This is the body of a robot's hand. It bends 120° each way between two cheeks 84 mm apart. The fork's root is 83 mm behind the bend axis, and a 28 mm cap in its middle 63 mm. The cap's flange is 58 mm across, and its screw heads reach to 67 mm behind the axis. The origin is the hand's centre, on that axis.

On the right, a reducer's output turns it: 68 mm across, face 26 mm out, six M5 threads 27 mm from the axis. Its screws can only be reached from the left. On the left, a pivot with a 40 mm spigot seats on a face 40 mm out, with four M4 screws 24.5 mm from the axis.

In front, another reducer turns the tool. Its flange, 73 mm across, seats 60 mm ahead, with eight M3 on 66 mm; its 58 mm body reaches back to 40 mm ahead. A mitre pair, each gear 38.1 mm across, meets at the origin and runs in grease.

Peak torques are 96 N m in the bend and 44 N m at the tool. 400 a year; scale and spray outside.

Three seats at right angles must agree closely for the mitre pair, so I mill the housing from a block of 6061. Casting would save little on a piece 80 mm wide that is machined all over inside.

It is 80 mm wide, 2 mm clear of each cheek. Its back is rounded about the bend axis, and its nose is milled round to 79 mm and ends 72 mm ahead. The nose's corner then swings on a radius of 82 mm, inside the fork's root, and at 120° the nose is still clear of the cap, and by 4 mm of its screw heads.

A 40 mm bore from the left and a 39.4 mm bore from the front meet at the centre and form the gear room. It stops 5 mm short of the right-hand seat; that web keeps grease from the bend reducer. The six M5 screws go in from the left through deep counterbores beside the room, with at least 1.2 mm of wall between.

Threaded ports above and below take grease plugs. Reamed holes for gauge pins mark the zeros of both axes.

The part in CadQuery (millimetres):

```python
"""Tilting housing."""

import math
import cadquery as cq

LEAD = 0.5  # lead-in chamfer
ZERO_PIN = 4
PITCH = {3: 0.5, 4: 0.7}
TAP_DRILL = {3: 2.5, 4: 3.3}
CLEARANCE = {5: 5.5}
COUNTERBORE = {5: 9.5}
POINT = math.tan(math.radians(20)) / 2  # length of a 140 degree drill point for each mm of diameter


def polar(radius, angle):
    return radius * math.cos(math.radians(angle)), radius * math.sin(math.radians(angle))


def circle_of(diameter, count, start=0):
    return [polar(diameter / 2, start + 360 * k / count) for k in range(count)]


def turned(points):
    """The solid of a turned outline of (diameter, z), about z."""
    return (
        cq.Workplane("XZ")
        .polyline([(d / 2, z) for d, z in points])
        .close()
        .revolve(360, (0, 0), (0, 1))
        .val()
    )


def tapped(size, length, grip):
    """A blind tapped hole for a screw of this length, whose head stands grip above the face."""
    depth = length - grip + math.ceil(1.5 * PITCH[size] + 0.5)
    core, drilled = TAP_DRILL[size], depth + 2 * PITCH[size]
    return turned([(0, 0), (size, 0), (size, -depth), (core, -depth), (core, -drilled), (0, -drilled - POINT * core)])


def zero_hole(depth, d=ZERO_PIN, spare=0):
    """A blind reamed hole; spare is how much deeper the drill goes than the reamer."""
    core = d - 0.2
    shape = [(0, 0), (d + 0.6, 0), (d, -0.3), (d, -depth), (core, -depth)]
    if spare:
        shape.append((core, -depth - spare))
    return turned([*shape, (0, -depth - spare - POINT * core)])


def bore(steps):
    """A stepped seat: (diameter, depth) from the mouth in, each step with its lead-in."""
    shape, top = [(0, 0)], 0
    for d, depth in steps:
        shape += [(d + 2 * LEAD, -top), (d, -top - LEAD), (d, -depth)]
        top = depth
    return turned([*shape, (0, -top)])


def placed(face, cutter, points=((0, 0),)):
    """The cutter at each of these points of a face whose z points out of the metal."""
    return cq.Workplane(face).pushPoints(list(points)).eachpoint(lambda loc: cutter.moved(loc), True)


def along(x):
    """A plane that looks forward, along x: its points are (y, z)."""
    return cq.Plane((x, 0, 0), (0, 1, 0), (1, 0, 0))


PLUG = (10, 8)  # DIN 906 M10 x 1, on the grease rooms
CARTRIDGE_D = 40
J5_UNIT_Y = -50
J5_OUT_D = 68
J5_OUT = 24
HOUSING_R, HOUSING_SHOULDER, HOUSING_END = 40, 34, 72
J6_UNIT_X = 60
J6_UNIT_D = 58
J6_UNIT_FLANGE = 73
J5_OUT_BOLTS = [polar(27, way * a) for way in (-1, 1) for a in (72, 115, 158)]
J5_OUT_GRIP = 13
TRUNNION_BOLTS = [polar(24.5, a) for a in (35, -35, 136.5, -136.5)]
J6_CASE_BOLTS = circle_of(66, 8, 22.5)
HOUSING_WEB = 5  # the web keeps the grease from the J5 reducer's screws
J5_ZERO_AT, J6_ZERO_X = (29, 34.5), 52

FAR = cq.Plane((0, -HOUSING_R, 0), (1, 0, 0), (0, -1, 0))
NEAR = cq.Plane((0, HOUSING_R, 0), (1, 0, 0), (0, 1, 0))
J5_DEPTH = HOUSING_R - J5_UNIT_Y - J5_OUT  # from the near face to the J5 output

housing = (
    cq.Workplane("XY")
    .box(HOUSING_R + HOUSING_END, 2 * HOUSING_R, 2 * HOUSING_R)
    .translate(((HOUSING_END - HOUSING_R) / 2, 0, 0))
    .edges("|Y and <X")
    .fillet(HOUSING_R - 1)
)

# round nose
housing = housing.cut(
    cq.Workplane(along(HOUSING_SHOULDER))
    .circle(2 * HOUSING_R)
    .circle(HOUSING_R - 0.5)
    .extrude(HOUSING_END - HOUSING_SHOULDER)
)

# bores
front = bore([
    (J6_UNIT_FLANGE + 1, HOUSING_END - J6_UNIT_X),
    (J6_UNIT_D, HOUSING_END - J6_UNIT_X + 21),
    (CARTRIDGE_D - 0.6, HOUSING_END - 2),
])
housing = (
    housing
    .cut(placed(FAR, bore([(J5_OUT_D, HOUSING_R + J5_UNIT_Y + J5_OUT)])))
    .cut(placed(NEAR, bore([(CARTRIDGE_D, J5_DEPTH - HOUSING_WEB)])))
    .cut(placed(along(HOUSING_END), front))
)

# screw and pin holes
housing = (
    housing
    .copyWorkplane(cq.Workplane(NEAR))
    .pushPoints(J5_OUT_BOLTS)
    .cboreHole(CLEARANCE[5], COUNTERBORE[5], J5_DEPTH - J5_OUT_GRIP, J5_DEPTH)
)
j5_zero = cq.Plane((J5_ZERO_AT[0], HOUSING_R, J5_ZERO_AT[1]), (1, 0, 0), (0, 1, 0))
housing = (
    housing
    .cut(placed(NEAR, tapped(4, 16, 9), TRUNNION_BOLTS))
    .cut(placed(along(J6_UNIT_X), tapped(3, 12, 6), J6_CASE_BOLTS))
    .cut(placed(j5_zero, zero_hole(6, spare=1)))
)

# grease plugs and the J6 zero pin
for way in (-1, 1):
    plug_face = cq.Plane((24, 0, way * HOUSING_R), (1, 0, 0), (0, 0, way))
    housing = housing.cut(
        cq.Workplane(plug_face).circle(PLUG[0] / 2).extrude(-(HOUSING_R - CARTRIDGE_D / 2 + 2))
    )
j6_zero = cq.Plane((J6_ZERO_X, 0, HOUSING_R - 0.5), (1, 0, 0), (0, 0, 1))
housing = housing.cut(placed(j6_zero, zero_hole(6)))

result = housing
```
